- Closes the front of a nitrogen strut and hinges it to a robot's lower arm.
- Datum: the hinge pin's axis.
- Needle bearing, 62 mm outside and 35 wide, with a 5 mm seal at each side, for a 50 mm pin.
- Fork: faces 48 mm apart, on bosses 76 mm across; the plates that carry them are 112 mm apart. Its front wall is 52 mm from the pin's axis.
- Barrel: 82 mm across, end face at 62 mm. It has an M68 x 2 thread 24 mm long, then a 56 mm bore from 92 mm on. The gas room must stay free beyond 102 mm.
- Seal: 2 mm O-ring with a 1.4 mm back-up ring.
- Load: always a push, 67 kN at worst. If the strut is charged before it is pinned, the gas pulls the thread with 41 kN.
- Swings through 118° over the arm's full travel.
- Gas to 340 bar inside; dust and spatter outside. 400 a year.

Making hinge and plug in one piece removes a joint from a 340 bar vessel. It is turned from 95 mm round 42CrMo4, the bar that holds a head 82 mm wide and 45 thick. The head is then milled flat and bored.

The 45 mm thickness holds the bearing and both seals exactly, and leaves 1.5 mm to each fork face. The bore is 0.05 mm under the bearing for a press fit. Only 10 mm of ring is left round it. That is enough because the strut always pushes, so the pin bears on the solid side toward the barrel. There, 67 kN on 82 × 45 mm is 18 MPa.

A 12 mm collar seats on the barrel. Behind the thread, the nose is 55.9 mm across, with one 4.2 mm groove for both rings, starting 2 mm inside the bore. The back-up ring sits away from the gas and closes the gap. The plug is solid.

The part in CadQuery (millimetres):

```python
"""Front eye."""

import cadquery as cq

PRESS = 0.05  # on the diameter of a bearing in its eye
LEAD_IN = 0.8

CORD_GROOVE = (2.8, 1.5)
EYE_D = 82
EYE_WIDE = 45
PIN_BEARING = (62, 35)
BARREL_D = 82
BARREL_Z = (62, 420)
BARREL_BORES = (56, 62)
BARREL_THREAD, THREAD_LONG, RELIEF, NOSE, COLLAR = (68, 2), 24, 4, 16, 12

THREAD_R, RELIEF_R = BARREL_THREAD[0] / 2, BARREL_THREAD[0] / 2 - 1.6
BACK_RING_AT, BACK_RING_WIDE = THREAD_LONG + NOSE / 2, 1.4  # from the barrel's end; the ring shuts the nose's gap on the side away from the gas
SEAL_AT = BACK_RING_AT + BACK_RING_WIDE + CORD_GROOVE[0] / 2


def plug_section(bore):
    """What screws into an end of the barrel, from its collar on: relief, thread, and the nose with its back-up ring and O-ring."""
    r, groove = bore / 2 - 0.05, (BACK_RING_AT, SEAL_AT + CORD_GROOVE[0] / 2)
    floor = bore / 2 - CORD_GROOVE[1]
    return [
        (BARREL_D / 2, 0), (RELIEF_R, 0), (RELIEF_R, RELIEF), (THREAD_R, RELIEF),
        (THREAD_R, THREAD_LONG - 1), (THREAD_R - 1, THREAD_LONG), (r, THREAD_LONG),
        (r, groove[0]), (floor, groove[0]), (floor, groove[1]), (r, groove[1]),
        (r, THREAD_LONG + NOSE - 1), (r - 1, THREAD_LONG + NOSE),
    ]


EYE_BAR = 95  # the round that holds the eye's flat head
FRONT_NECK = BARREL_Z[0] - COLLAR


def front_eye_section():
    return [
        (EYE_BAR / 2, -EYE_D / 2 - 1),
        (EYE_BAR / 2, FRONT_NECK - 2),
        (BARREL_D / 2, FRONT_NECK - 2),
        *[(r, z + BARREL_Z[0]) for r, z in plug_section(BARREL_BORES[0])],
    ]


outside = front_eye_section()
neck = FRONT_NECK

# The turned piece
piece = (
    cq.Workplane("XZ")
    .polyline([(0, outside[0][1]), *outside, (0, outside[-1][1])])
    .close()
    .revolve(360, (0, 0, 0), (0, 1, 0))
)

# The flat head, milled from the round below the neck
r = EYE_D / 2
eye = (
    cq.Workplane("YZ", origin=(-EYE_WIDE / 2, 0, 0))
    .moveTo(r, neck + 1)
    .lineTo(r, 0)
    .threePointArc((0, -r), (-r, 0))
    .lineTo(-r, neck + 1)
    .close()
    .extrude(EYE_WIDE)
)
waste = (
    cq.Workplane("XY", origin=(0, 0, -EYE_D))
    .circle(EYE_BAR / 2 + 1)
    .extrude(neck + EYE_D)
    .cut(eye)
)
piece = piece.cut(waste)

# The pin bearing's bore, with a lead-in at both mouths
bore_r = (PIN_BEARING[0] - PRESS) / 2
half = EYE_WIDE / 2
bore = (
    cq.Workplane("XY")
    .polyline([
        (-half - 1, 0),
        (-half - 1, bore_r + LEAD_IN),
        (-half, bore_r + LEAD_IN),
        (-half + LEAD_IN, bore_r),
        (half - LEAD_IN, bore_r),
        (half, bore_r + LEAD_IN),
        (half + 1, bore_r + LEAD_IN),
        (half + 1, 0),
    ])
    .close()
    .revolve(360, (0, 0, 0), (1, 0, 0))
)

result = piece.cut(bore)
```
